The cook sets a slow cooker by turning this part, sometimes with wet hands, and reads the setting from across the kitchen.

Distances are from the shell's outer face, along the switch's axis:
- The switch shaft is 6 mm in diameter with a flat at 4.5 mm, and ends 4.8 mm out.
- A bought spring sleeve, 0.3 mm thick and 7 mm long, goes between shaft and part. It is barbed and bites into the part.
- The shell has a 13 mm hole round the shaft. The switch's face lies 4.7 mm behind the datum.
- Two screw heads, 5.6 mm across and 2.4 mm high, sit 9.5 mm above and below the axis. They must be hidden and never touched.
- There are four positions, 36° apart, at 18° and 54° either side of upright; detents and stops are in the switch. Seen from the front, the shaft's flat faces 90° clockwise of the setting.
- The shell gets warm.
- 500,000 a year, at low cost.

The shaft stands only 4.8 mm proud, too little for a 7 mm sleeve. A hub therefore reaches 3.5 mm back from the disc through the shell's hole, which makes the D-shaped socket 7.5 mm deep. At 11.5 mm across, the hub clears the hole by 0.75 mm all round.

The disc is 35 mm in diameter and covers the screw heads. Its back is hollowed in a full ring, so the heads stay clear at every setting.

For grip, a bar 7.5 mm wide arches to 16 mm above the disc's back. Its nose runs 3 mm past the disc, twice as far as its tail, and serves as the pointer.

The material is PBT with 30% glass, which bears the warmth, injection-moulded in a simple two-plate mould. The bar is cored from behind to walls of about 2 mm, so that it doesn't sink. Two places stay thicker: the webs between the core and the slot over the shaft, at 3.1 to 3.4 mm, and the hub beside the socket's flat, at 4 mm. Sinks may show there, on top of the bar and on the disc next to it, so the first mouldings must be looked at for them.

CAD program (CadQuery, mm):

```python
"""Knob.

The origin is on the switch's axis at the disc's back, 0.8 mm in front of the shell's outer face.
z points outward, the nose to +y and the shaft's flat to +x.
"""

from math import radians, sqrt, tan
import cadquery as cq

KNOB_R = 17.5
KNOB_H = 5
KNOB_FACE_R = 13.5
KNOB_CROWN = 6.5
BAR_W, BAR_NOSE, BAR_TAIL, BAR_H, BAR_END_H, BAR_ROUND = 7.5, 20.5, 19, 16, 6, 2.6
KNOB_WALL = 2
HUB_D = 11.5
HUB_OUT = 3.5
SOCKET_TOP = 4
SHAFT_D, SHAFT_FLAT = 6, 4.5  # standard 6 mm flatted shaft
SLEEVE_T = 0.3
DRAFT = 1


def knob_bar(inset):
    """The arched grip bar, or with inset its core."""
    middle = (BAR_NOSE - BAR_TAIL) / 2
    arch_r = (BAR_TAIL**2 + (BAR_H - BAR_END_H) ** 2) / (2 * (BAR_H - BAR_END_H))
    arch = (
        cq.Workplane("YZ", origin=(0, middle, BAR_H - arch_r))
        .circle(arch_r - inset)
        .extrude(BAR_W, both=True)
    )
    return (
        cq.Workplane("XY", origin=(0, middle, 0))
        .slot2D(BAR_NOSE + BAR_TAIL - 2 * inset, BAR_W - 2 * inset, 90)
        .extrude(BAR_H + 1, taper=2)
        .intersect(arch)
        .faces(">Z")
        .edges()
        .fillet(BAR_ROUND - inset)
    )


def flatted(round_side, flat_side):
    """The section of the switch's shaft, grown on its round side and on its flat."""
    r = SHAFT_D / 2 + round_side
    flat_x = SHAFT_FLAT - SHAFT_D / 2 + flat_side
    flat_y = sqrt(r**2 - flat_x**2)
    return (
        cq.Workplane("XY", origin=(0, 0, -HUB_OUT))
        .moveTo(flat_x, -flat_y)
        .threePointArc((-r, 0), (flat_x, flat_y))
        .close()
    )


bar, core = knob_bar(0), knob_bar(KNOB_WALL)
socket = flatted(SLEEVE_T, SLEEVE_T).extrude(HUB_OUT + SOCKET_TOP)
hub_r, skirt_r, taper = HUB_D / 2, KNOB_R - KNOB_WALL, tan(radians(DRAFT))

# the crown is level at the axis
face_r, crown_rise = KNOB_FACE_R - 0.5, KNOB_CROWN - KNOB_H
crown_r = (face_r**2 + crown_rise**2) / (2 * crown_rise)
crown_mid = (face_r / 2, KNOB_CROWN - crown_r + sqrt(crown_r**2 - (face_r / 2) ** 2))

knob = (
    cq.Workplane("XZ")
    .moveTo(0, 0)
    .lineTo(KNOB_R, 0)
    .lineTo(KNOB_R - 0.2, KNOB_H)
    .lineTo(KNOB_FACE_R, KNOB_H + 0.5)
    .lineTo(face_r, KNOB_H)
    .threePointArc(crown_mid, (0, KNOB_CROWN))
    .close()
    .revolve(360, (0, 0, 0), (0, 1, 0))
    .edges("%CIRCLE")
    .filter(lambda e: abs(e.radius() - (KNOB_R - 0.2)) < 0.01)
    .fillet(2.5)
)

hollow = (
    cq.Workplane("XZ")
    .moveTo(hub_r, 0)
    .lineTo(skirt_r, 0)
    .lineTo(skirt_r - 0.2, KNOB_H - KNOB_WALL)
    .lineTo(hub_r + 0.1, KNOB_CROWN - KNOB_WALL)
    .close()
    .revolve(360, (0, 0, 0), (0, 1, 0))
    .edges("%CIRCLE")
    .filter(lambda e: abs(e.radius() - (skirt_r - 0.2)) < 0.01)
    .fillet(0.8)
    .edges("%CIRCLE")
    .filter(lambda e: abs(e.radius() - (hub_r + 0.1)) < 0.01)
    .fillet(0.6)
)

core = core.cut(
    cq.Workplane(obj=cq.Solid.makeCone(hub_r + 0.1, hub_r + 0.1 + BAR_H * taper, BAR_H))
)
hub = cq.Workplane(
    obj=cq.Solid.makeCone(hub_r - HUB_OUT * taper, hub_r, HUB_OUT, cq.Vector(0, 0, -HUB_OUT))
)
slot = (
    cq.Workplane("XY", origin=(0, 0, SOCKET_TOP))
    .slot2D(SHAFT_D - 0.3, 2.8, 90)
    .extrude(BAR_H - KNOB_WALL - SOCKET_TOP, taper=DRAFT)
)

result = (
    knob.union(bar)
    .cut(hollow)
    .cut(core)
    .union(hub)
    .cut(socket)
    .faces("<Z")
    .wires(cq.selectors.LengthNthSelector(0))
    .edges()
    .chamfer(0.4)
    .cut(slot)
)
```
